Please design the small support that holds one end of a loose heat reflector against an oven wall. There are 16 in each oven, so 2,400 a year.

The reflector is a folded sheet weighing up to 13 N, shared by two supports on facing walls. Its upper surface slopes down toward the front at 35 degrees and is 44 mm long on the slope. At the rear it turns down in a 13 mm hook, which must catch behind the support so that the reflector can't slide forward. The cook lifts seven of the eight off daily for washing.

The reflector has 4 mm of side play at each wall, and can be pushed over until one end has 8 mm. It must still rest safely then. The wall is flat 1.52 mm stainless sheet. Expect 250 °C, fat and detergent.

A short angle does this with one fold. I cut it from 1.52 mm 304, the same steel as the wall, so it can be spot welded and needs no coating in the heat.

Both legs are 18 mm. One lies on the wall, with room for the weld. The other carries the reflector: with all 8 mm of play at one end, 10 mm of sheet still rests on it. Half the reflector is only 6.5 N, so strength doesn't set the thickness.

The length is 36 mm, inside the 44 mm slope. Welded on at 35 degrees, the angle stays hidden under the reflector and its square rear end is what the hook catches. No lip or screw is needed, and the reflector lifts straight off. The plain angle has no hand, so it fits either wall.

The part in FreeCAD (millimetres):

```python
"""Ledge."""

import math

import FreeCAD as App
import Part
from FreeCAD import Vector

SHEET = 1.52
LEDGE_L, LEDGE_W = 36, 18  # a reflector lies on a ledge at each wall and hooks over its rear end

t = SHEET
length = LEDGE_L


def point(x, z):
    return Vector(x, -length / 2, z)


def bend(radius):
    """Quarter arc about the bend axis, from the upright leg to the flat one."""
    d = radius * math.sqrt(0.5)
    return Part.Arc(
        point(2 * t - radius, -2 * t),
        point(2 * t - d, -2 * t + d),
        point(2 * t, -2 * t + radius),
    ).toShape()


# Section of a folded sheet, the inside radius is t.
section = Part.Wire([
    Part.makeLine(point(LEDGE_W, 0), point(2 * t, 0)),
    bend(2 * t),
    Part.makeLine(point(0, -2 * t), point(0, -LEDGE_W)),
    Part.makeLine(point(0, -LEDGE_W), point(t, -LEDGE_W)),
    Part.makeLine(point(t, -LEDGE_W), point(t, -2 * t)),
    bend(t),
    Part.makeLine(point(2 * t, -t), point(LEDGE_W, -t)),
    Part.makeLine(point(LEDGE_W, -t), point(LEDGE_W, 0)),
])
result = Part.Face(section).extrude(Vector(0, length, 0))

Part.show(result)
```
